- Holds two bonded arc magnets apart in a motor, so that they stay in place if the adhesive lets go.
- One sits in each of the two gaps between the magnets: 200,000 a year.
- Datum: motor axis, and the magnets' lower ends at z = 0.
- Magnets: radius 26.1 to 31.1 mm, 37 mm long. Their edges are radial faces, 30° to each side of the gap's middle.
- Behind them: a steel ring with an inner radius of 31.2 mm, glued into the can. It reaches up to z 46 and has an open seam, 2.2 mm wide, behind the middle of one magnet.
- Armature: radius 25.5 mm from z 4 to 33, with a cover of radius 25 down to z 2.5 and a winding of radius 22 below that, down to z -6.5; it spins at 3,200 rpm and gives 1.7 N m when stalled.
- Below: the can's floor at z -11.
- Cooling air flows lengthwise through the gap and needs most of it.
- Fitted from above, by hand.

A U of 1.5 mm spring wire holds the magnets apart with almost no blockage. Its two legs run up the outer corners, where the magnets' edges meet the steel ring, and leave the middle of the gap to the air.

Fitted, the legs' centres stand 29.3 mm apart. They are bent wider than that, so they have to be pinched to go in and then push the magnets away from each other. I estimate about 8 N, still to be measured. That takes about 3 mm a leg, so each leg leans out by 7.6°, and the free tips stand about 35 mm apart. The program draws the spring free; bent to its fitted width, it would hardly press.

The springs alone don't keep a loose magnet from turning. A stalled armature drives each magnet round with 0.85 N m, which is 27 N at the ring, and a leg yields 1 mm for every 2.7 N. So I'm asking the steel ring's designer for a stop for each magnet, at the edge that the torque pushes forward: a tongue bent 2 mm inward, above the spring's leg, between z 30 and 36. It must stand edge-on, 0.9 mm thick, so that the spring can still be pinched past it, with about 16 N. The ring is only glued to the can, and would turn with the magnets if that adhesive let go too. I'm therefore asking the can's designer for a nib, pressed 0.8 mm into the ring's open seam just above the magnet, to hold the ring against the torque of both magnets. The spring is drawn to suit: its fitted legs end more than 1 mm below the tongues. Until the ring and the can have these stops, a loose magnet can still turn.

The U's back runs straight across the gap and comes within 25.9 mm of the axis, only 0.4 mm outside the armature's radius. I therefore put it below the magnets, about 3 mm under the armature's cover and 3.9 mm outside its winding. The legs are 30 mm long, and their tips press on the magnets' edges.

Bends of 8 mm radius are easy on the hard wire.

CAD program (CadQuery, mm):

```python
"""Magnet spring, drawn free. Once fitted, its legs spread into the corners between the magnets' edges and the flux ring.

The origin is the middle of its back: 26.6 mm out from the motor axis, and 1.5 mm below the magnets' lower ends.
"""

import math

import cadquery as cq

CAN_R = 34.5
CAN_T = 2.28
CAN_IN = CAN_R - CAN_T
GLUE_GAP = 0.05
MAGNET_ARC = 120
FLUX_RING_T = 0.91
FLUX_RING_BOND = 0.12  # adhesive between ring and can
FLUX_RING_IN = CAN_IN - FLUX_RING_BOND - FLUX_RING_T
BOW_WIRE = 1.5
BOW_L = 30
BOW_R = 8
BOW_BITE = 0.1
BOW_LEAN = math.radians(7.6)  # of each free leg: its tip stands 3 mm further out than fitted, and presses with about 8 N
BOW_ANGLE = math.radians(90 - MAGNET_ARC / 2)
BOW_LEG_Y = (FLUX_RING_IN - GLUE_GAP - BOW_WIRE / 2) * math.sin(BOW_ANGLE) + (
    BOW_BITE - BOW_WIRE / 2
) * math.cos(BOW_ANGLE)

# The bends stop short of a right angle, so that the free legs lean out
BEND_W = BOW_R * math.cos(BOW_LEAN)
BEND_H = BOW_R * (1 - math.sin(BOW_LEAN))
BOW_FOOT_Y = BOW_LEG_Y - BOW_R + BEND_W
BOW_TIP_Y = BOW_FOOT_Y + (BOW_L - BEND_H) * math.tan(BOW_LEAN)

path = (
    cq.Workplane("YZ")
    .moveTo(-BOW_TIP_Y, BOW_L)
    .lineTo(-BOW_FOOT_Y, BEND_H)
    .tangentArcPoint((BEND_W, -BEND_H))
    .lineTo(BOW_LEG_Y - BOW_R, 0)
    .tangentArcPoint((BEND_W, BEND_H))
    .lineTo(BOW_TIP_Y, BOW_L)
)
tip = cq.Plane(
    origin=(0, -BOW_TIP_Y, BOW_L), xDir=(1, 0, 0), normal=(0, -math.sin(BOW_LEAN), math.cos(BOW_LEAN))
)
bow = cq.Workplane(tip).circle(BOW_WIRE / 2).sweep(path)

result = bow
```
